- Weather cover over the hub of a spraying drone, with the flight electronics beneath.
- Datum: hub axis and the plane on which the rim rests. That plane is a hexagonal foam gasket, 153.5 to 160 mm from the axis at the flats.
- On three alternate sides, two 30 mm tubes leave 58 mm to each side of the middle, 16 mm above the rim, at 30° to the side's normal. The cover must lower over them.
- A flat collar stands round each tube, its inner face 160 mm from the axis. A soft seal, bonded to the cover and thicker upward, fills the gap to it.
- Under the other three sides, tube clamps reach 150.5 mm out and 29 mm up, and 34 mm up at 134 mm out.
- A satellite receiver, 42 mm across, stands 41 mm high at (-109, 18).
- Nine blocks, bonded inside the cover in its six corners and in the middle of each side with tubes, take M3 screws from below, which draw the rim down on the gasket.
- The air inside must breathe.
- Sun, rain and a hose; 500 a year.

At 500 a year a wide, shallow shell suits vacuum forming, whose tool costs far less than an injection mould of this size. ASA stands sunlight. It is drawn from 2 mm sheet to about 1.5 mm.

The rim is 314 mm across flats, which sets the wall on the gasket. The sides lean in by 6 mm over the first 36 mm, so the shell leaves its tool. That still passes the tube clamps, though by less than a millimetre. The dome rises to 58 mm in the middle. Over the receiver's outer edge its inside is 44.8 mm up, which leaves 3.8 mm.

Six hoods swell out where the tubes leave. Each gives the soft seal a flat face, 157.6 mm from the axis, leaning slightly so that the seal wedges home as the cover comes down. The notches are routed 39 mm wide and open at the rim. A 30 mm tube at 30° takes 34.6 mm of that.

A 4 mm hole near the top takes a vent. Four raised leaves and eight dimples shape the dome.

CAD program (build123d, mm):

```python
"""Cover."""

import functools
import math
from build123d import *

PLATE_T = 3
PLATE_Z = 590  # underside of the hub plate
TUBE_LIFT = 18  # tube axis to the hub plate
COLLAR_DROP = 4  # the arch's centre under the tube's axis
COVER_T = 1.5  # drawn from 2 mm sheet
COVER_ROWS = ((157, 10, 0), (151, 34, 36), (127, 24, 48), (20, 12, 58))  # half across flats, corner radius, height
PETAL_AT = (55, 66)
PETAL_R = 36
PETAL_TOP = 57
DIMPLES = ((15, 53, 53.2), (62, 23, 52.2))  # one at each side of a leaf, by its lowest point
DIMPLE_R = 16
HOOD_Y = 58
HOOD_R = 25
HOOD_FACE = 157.6
HOOD_LEAN = 0.06
NOTCH_R = 19.5
NOTCH_DROP = 2.5
VENT_Y = 87
VENT_Z = 52.6
VENT_TILT = 4.6
VENT_D = 4
GASKET_T = 3  # closed-cell foam under the rim, before it is squeezed
GASKET_SQUEEZE = 1
PLATE_TOP = PLATE_Z + PLATE_T
COVER_Z = PLATE_TOP + GASKET_T - GASKET_SQUEEZE
COVER_AXIS = PLATE_TOP + TUBE_LIFT - COVER_Z  # the upper tubes, over the cover's rim


def polar(r, angle):
    return r * math.cos(math.radians(angle)), r * math.sin(math.radians(angle))


def plain_hole(at, along, d, depth, **more):
    return dict(at=tuple(at), along=tuple(along), d=d, depth=depth, **more)


def cutter(hole):
    """The room of one hole, with its point, thread and countersink."""
    r, depth = hole.get("ream", hole["d"]) / 2, hole["depth"]
    mouth = [(r, -1)]
    if "tap" in hole:
        mouth = [(hole["tap"] / 2, -1), (hole["tap"] / 2, hole["tap_depth"]), (r, hole["tap_depth"])]
    if "countersink" in hole:
        mouth = [(hole["countersink"] / 2 + 1, -1), (r, hole["countersink"] / 2 - r)]
    return Plane(hole["at"], z_dir=hole["along"]) * turned([(0, -1), *mouth, (r, depth), (0, depth + r / math.tan(math.radians(59)))])


def drill(holes):
    """Cuts the holes into the part in hand."""
    if holes:
        add([cutter(hole) for hole in holes], mode=Mode.SUBTRACT)


def turned(points, axis=Axis.Z):
    """A body of revolution through (radius, station) points, about Z or X."""
    with BuildPart() as body:
        with BuildSketch(Plane.XZ):
            Polygon(*(points if axis == Axis.Z else [(s, r) for r, s in points]), align=None)
        revolve(axis=axis)
    return body.part


def inset_rows(inset):
    """The cover's rows, moved square to its skin."""
    line = [Vector(half, z) for half, _, z in COVER_ROWS] + [Vector(0, COVER_ROWS[-1][2])]
    normals = [(b - a).normalized().rotate(Axis.Z, 90) for a, b in zip(line, line[1:])]
    rows = [(COVER_ROWS[0][0] + inset / normals[0].X, COVER_ROWS[0][1] - inset, 0)]
    for (half, corner, z), a, b in zip(COVER_ROWS[1:], normals, normals[1:]):
        shift = (a + b) * (inset / (1 + a.dot(b)))
        rows.append((half + shift.X, corner + shift.X, z + shift.Y))
    return rows


def petal(inset):
    """A leaf that rises out of the dome, its stalk toward the middle."""
    reach, foot = math.hypot(*PETAL_AT), 10
    with BuildPart() as leaf:
        for drop in (foot, 0):
            grow = 0.7 * drop - 0.5 * inset
            with BuildSketch(Plane.XY.offset(PETAL_TOP - inset - drop)):
                with BuildLine():
                    r = PETAL_R - 2 + grow
                    Spline((reach + r + 2, 0), (reach + 2, r), (reach - 26, r - 8), (reach - 50 - grow, 0), (reach - 26, 8 - r), (reach + 2, -r), periodic=True)
                make_face()
        loft(ruled=True)
    return leaf.part


def hood(inset):
    """The swelling behind a collar, along +x."""
    r, centre = HOOD_R - inset, COVER_AXIS - COLLAR_DROP
    with BuildPart() as arch:
        with BuildSketch(Plane.YZ.offset(COVER_ROWS[2][0])):
            with BuildLine():
                foot = Polyline((*polar(r, 176),), (-r - 1, -centre), (r + 1, -centre), (*polar(r, 4),))
                ThreePointArc(foot @ 1, (0, r), foot @ 0)
            make_face()
        extrude(amount=40)
        split(bisect_by=Plane((HOOD_FACE - inset, 0, -centre), z_dir=(1, 0, HOOD_LEAN)), keep=Keep.BOTTOM)
        fillet(arch.faces().sort_by(Axis.X)[-1].edges().sort_by(Axis.Z)[1:], 2.5 - inset)
    return Pos(0, 0, centre) * arch.part


@functools.cache
def cover_body(inset):
    with BuildPart() as body:
        for half, corner, z in inset_rows(inset):
            with BuildSketch(Plane.XY.offset(z)) as row:
                RegularPolygon(half, 6, major_radius=False, rotation=30)
                fillet(row.vertices(), corner)
        loft(ruled=True)
        leaf, swelling = petal(inset), hood(inset)
        add([Rot(0, 0, math.degrees(math.atan2(sy * PETAL_AT[1], sx * PETAL_AT[0]))) * leaf for sx in (1, -1) for sy in (1, -1)])
        with Locations(*[(sx * x, sy * y, z + DIMPLE_R) for x, y, z in DIMPLES for sx in (1, -1) for sy in (1, -1)]):
            Sphere(DIMPLE_R + inset, mode=Mode.SUBTRACT)
        add([Rot(0, 0, 60 * k) * Pos(0, side * HOOD_Y, 0) * swelling for k in (1, 3, 5) for side in (1, -1)])
    return body.part


VENT = Plane((0, VENT_Y, VENT_Z), x_dir=(1, 0, 0), z_dir=(0, *polar(1, 90 - VENT_TILT)))
COVER_HOLES = [plain_hole(VENT.origin, -VENT.z_dir, VENT_D, 3)]

with BuildPart() as cover:
    add(cover_body(0))
    add(cover_body(COVER_T), mode=Mode.SUBTRACT)
    for k in (1, 3, 5):
        with BuildSketch(Plane.YZ.rotated((0, 0, 60 * k)).offset(COVER_ROWS[0][0] - 13)):
            with Locations((HOOD_Y, COVER_AXIS - NOTCH_DROP - NOTCH_R), (-HOOD_Y, COVER_AXIS - NOTCH_DROP - NOTCH_R)):
                SlotCenterToCenter(2 * NOTCH_R, 2 * NOTCH_R, rotation=90)
    extrude(amount=20, mode=Mode.SUBTRACT)
    drill(COVER_HOLES)

result = cover.part
```
